- Anchors a loop of air tubes where it enters a robot arm's plastic cap, so that no pull or twist travels on into the arm.
- The bundle: three 5 mm tubes, centres on 3 mm radius at 90, 210 and 330 degrees, and a 1.3 mm optical fibre between the lower two, 3.3 mm from the middle.
- The cap's floor is 2 mm thick. It has a 16 mm hole, crossed by a slot of 19 x 3 mm that runs along 0 and 180 degrees of the bundle.
- Outside the floor is a recess 28 mm across; a 2.5 mm cable tie can be put round the bundle there.
- The loop pulls outward and twists as the arm swings 100 degrees, every 4 s, day and night, in oil mist.
- Tubes may not be pinched shut, nor chafed at an edge.
- 200 a year.

It has to grip soft tubes without closing them, through millions of swings, in oil mist. That means rubber, and NBR because it stands oil. The shape is simple enough for a small compression mould.

The bore is three-cornered and follows the tubes, 0.2 mm tight on each. The fibre lies in the flat side between two of them. Both mouths are rounded R1.5, so the moving loop bends over rubber and not over an edge.

A flange of 22 x 2 mm sits inside the cap and takes the outward pull. Two keys fill the slot in the floor and take the twist. The sleeve is 16.4 mm, so it presses into its 16 mm hole.

It is 8 mm long, which leaves 6 mm outside the floor for the cable tie. Drawn tight, the tie closes the sleeve on the bundle. The wall is 2.9 mm at the bore's corners, soft enough to follow.

The model, in CadQuery:

```python
"""Nose bush. Its flange bears at z = 0, and its sleeve points out of the cap, to -z. The tube at 90 degrees in the brief lies toward -y here."""

import math
import cadquery as cq

LEAD_IN = 0.5


def polar(r, angle):
    return (r * math.cos(math.radians(angle)), r * math.sin(math.radians(angle)))


EDGE_R = 1.5
TUBE = 5
BUNDLE = [polar(0.6 * TUBE, a) for a in (90, 210, 330)]  # the three tubes
NOSE_FLOOR = 2
NOSE_BUSH = 16
NOSE_BUSH_L = 8
NOSE_FLANGE, NOSE_KEYS, NOSE_PRESS, NOSE_GRIP = (22, 2), (19, 3), 0.4, 0.2  # inside the cap its flange takes the pull, and two keys the twist

sleeve_r = (NOSE_BUSH + NOSE_PRESS) / 2
flange_r, flange_h = NOSE_FLANGE[0] / 2, NOSE_FLANGE[1]

bush = (
    cq.Workplane("XZ")
    .polyline([
        (0, -NOSE_BUSH_L),
        (sleeve_r - LEAD_IN, -NOSE_BUSH_L),
        (sleeve_r, -NOSE_BUSH_L + LEAD_IN),
        (sleeve_r, 0),
        (flange_r - LEAD_IN, 0),
        (flange_r, LEAD_IN),
        (flange_r, flange_h - LEAD_IN),
        (flange_r - LEAD_IN, flange_h),
        (0, flange_h),
    ])
    .close()
    .revolve(360, (0, 0, 0), (0, 1, 0))
)

keys = (
    cq.Workplane("XY", origin=(0, 0, -NOSE_FLOOR))
    .box(*NOSE_KEYS, NOSE_FLOOR, centered=(True, True, False))
)

passage = (
    cq.Workplane("XY", origin=(0, 0, -NOSE_BUSH_L))
    .polyline([(y, -z) for y, z in reversed(BUNDLE)])
    .close()
    .offset2D(TUBE / 2 - NOSE_GRIP)
    .extrude(NOSE_BUSH_L + flange_h)
)

bush = bush.union(keys).cut(passage)
mouths = [
    edge
    for end in bush.faces("<Z or >Z").vals()
    for wire in end.innerWires()
    for edge in wire.Edges()
]

result = bush.newObject(mouths).fillet(EDGE_R)
```
